A drone's detachable arm plugs into this part, which is fixed in the end of a hollow plastic shoulder. Measure inward from the joint face. The arm's plug is 42.92 mm across and 30 long, with an O-ring near the face that stands proud of it. A hand collar pulls the arm home: its M48 x 1.5 thread reaches 9 mm in, and its plain mouth, 48.6 mm wide, 17 mm; a 45 x 2 mm O-ring behind the thread, inside that mouth, brakes it. At 20.5 mm a 3 mm key with a 2 mm shank sits in the wall, and nothing of it may stand proud outside. The shoulder starts at 17.5 mm, with a round bore of 45.8 mm and an outside of 48 mm; from 24 mm on, 0.25 mm glass tapes line parts of the bore. The joint carries 31 N m of bending and 120 N across. Wires pass through the middle. It works in rain; 1,200 a year.

Except for the radial holes, everything here is round and shares one axis, so it is turned from 6061-T6 tube and anodised. The 43 mm bore gives the plug 0.08 mm of play and carries the bending; a 20 degree mouth, 44.2 mm wide, leads the plug's O-ring in.

Outside, 10 mm of M48 thread is followed by a 45.4 mm neck for the brake ring, then a 48 mm collar that stops against the shoulder's end. Inside the shoulder two lands take the adhesive: 45.4 mm on bare skin, and 44.9 mm where the tapes lie. Between them a 7 mm groove holds more adhesive.

At that groove the wall is 0.8 mm. Bending there is 34 N m over 1,180 mm³, or 29 MPa. The inner end thickens to a 40 mm bore, so four M2.5 screws, 34 mm in, find enough thread to back up the bond. The key's 2.1 mm hole is countersunk outside, so its end can be closed flush.

The model, in OpenSCAD:

```openscad
// Socket. Z = 0 is the joint face; inward, into the shoulder, Z is negative.

$fn = 192;

GLUE = 0.1;  // bond line of epoxy, on etched and primed faces
RAW_GLUE = 0.2;  // bond line on a raw tube or a formed skin; between skin and metal the adhesive is elastic (structural polyurethane)
CHAMFER = 0.5;  // lead-ins
WALL = 1.1;  // of the vacuum-formed skin
TAPE_T = 0.25;
SHOULDER_D = 48;  // at the tip
SHOULDER_END = 323.5;
RIVET_PLAY = 0.1;
JOINT = 341;  // the joint face from the drone's centre, as is the shoulder's end
THREAD_D = 48;
THREAD_L = 10;
THREAD_CHAMFER = 1.1;
PILOT_D = 43;
MOUTH_D = 44.2;  // the socket's lead-in is wider than the fitted O-ring
MOUTH_ANGLE = 20;
THIN = 0.8;  // wall under the adhesive groove
BAND_W = 5;  // thick band that is tapped for the radial screws
SOCKET_NECK_D = 45.4;
SOCKET_RING_W = 1.5;
SOCKET_SCREWS = -34;
RADIAL_SCREW = 2.5;
RADIAL_COUNT = 4;
RADIAL_SCREW_L = 4;  // set in the wet adhesive; the tips end flush in the cable way
KEY_D = 3;
KEY_L = 4;
KEY_SHANK = 2;  // the key's shoulder seats in the bore, and its shank is riveted flush outside
KEY_SINK = 3.2;
KEY_AT = -20.5;  // in the socket: a rolled arm stops on it 11 short, and the collar's thread reaches only 9
SOCKET_SLEEVE_D = SHOULDER_D - 2 * (WALL + RAW_GLUE);
TAPED = WALL + TAPE_T + 2 * GLUE;  // skin, tape and both bond lines
SOCKET_BAND_D = SHOULDER_D - 2 * TAPED;
SOCKET_SHOULDER = SHOULDER_END + RAW_GLUE - JOINT;
SOCKET_END = SOCKET_SCREWS - BAND_W / 2;
EPS = 0.01;

// The seat of a radial screw on a diameter d, at z along the coupling; its Z points out.
module radial(z, d, k = 0) {
    rotate([0, 0, 360 * k / RADIAL_COUNT])
        translate([d / 2, 0, z])
            rotate([0, 90, 0])
                children();
}

// A ring about Z from [diameter, z] corners.
module turned(profile) {
    rotate_extrude()
        polygon([for (p = profile) [p[0] / 2, p[1]]]);
}

SOCKET_BORE = SHOULDER_D - 2 * RADIAL_SCREW_L;
MOUTH_L = (MOUTH_D - PILOT_D) / 2 / tan(MOUTH_ANGLE);
WAIST_D = PILOT_D + 2 * THIN;
WAIST_START = SOCKET_END + BAND_W + 1;
WAIST_END = KEY_AT - KEY_D;

// Corners run down the outside, then up the inside.
SOCKET_THREAD = [
    [THREAD_D - 2 * THREAD_CHAMFER, 0],
    [THREAD_D, -THREAD_CHAMFER],
    [THREAD_D, -THREAD_L]
];
SOCKET_NECK = [
    [SOCKET_NECK_D, -THREAD_L],
    [SOCKET_NECK_D, SOCKET_SHOULDER + SOCKET_RING_W],
    [SHOULDER_D, SOCKET_SHOULDER + SOCKET_RING_W]
];
SOCKET_SLEEVE = [
    [SHOULDER_D, SOCKET_SHOULDER],
    [SOCKET_SLEEVE_D, SOCKET_SHOULDER],
    [SOCKET_SLEEVE_D, WAIST_END]
];
SOCKET_WAIST = [  // a groove for adhesive between the sleeve's two lands
    [WAIST_D, WAIST_END],
    [WAIST_D, WAIST_START]
];
SOCKET_BAND = [  // the inner land lies on the tapes
    [SOCKET_BAND_D, WAIST_START],
    [SOCKET_BAND_D, SOCKET_END + CHAMFER],
    [SOCKET_BAND_D - 2 * CHAMFER, SOCKET_END]
];
SOCKET_INSIDE = [
    [SOCKET_BORE, SOCKET_END],
    [SOCKET_BORE, SOCKET_END + BAND_W],
    [PILOT_D, SOCKET_END + BAND_W + 1],
    [PILOT_D, -MOUTH_L],
    [MOUTH_D, 0]
];

module key_hole() {
    translate([0, 0, -KEY_L])
        cylinder(h = KEY_L + EPS, d = KEY_SHANK + RIVET_PLAY);
    // 90 degree countersink
    translate([0, 0, -KEY_SINK / 2])
        cylinder(h = KEY_SINK / 2 + EPS, r1 = 0, r2 = KEY_SINK / 2 + EPS);
}

module screw_hole() {
    translate([0, 0, -RADIAL_SCREW_L])
        cylinder(h = RADIAL_SCREW_L + EPS, d = RADIAL_SCREW);
}

module socket() {
    difference() {
        turned(concat(SOCKET_THREAD, SOCKET_NECK, SOCKET_SLEEVE, SOCKET_WAIST, SOCKET_BAND, SOCKET_INSIDE));
        radial(KEY_AT, SOCKET_SLEEVE_D)
            key_hole();
        for (k = [0 : RADIAL_COUNT - 1])
            radial(SOCKET_SCREWS, SOCKET_BAND_D, k)
                screw_hole();
    }
}

socket();
```
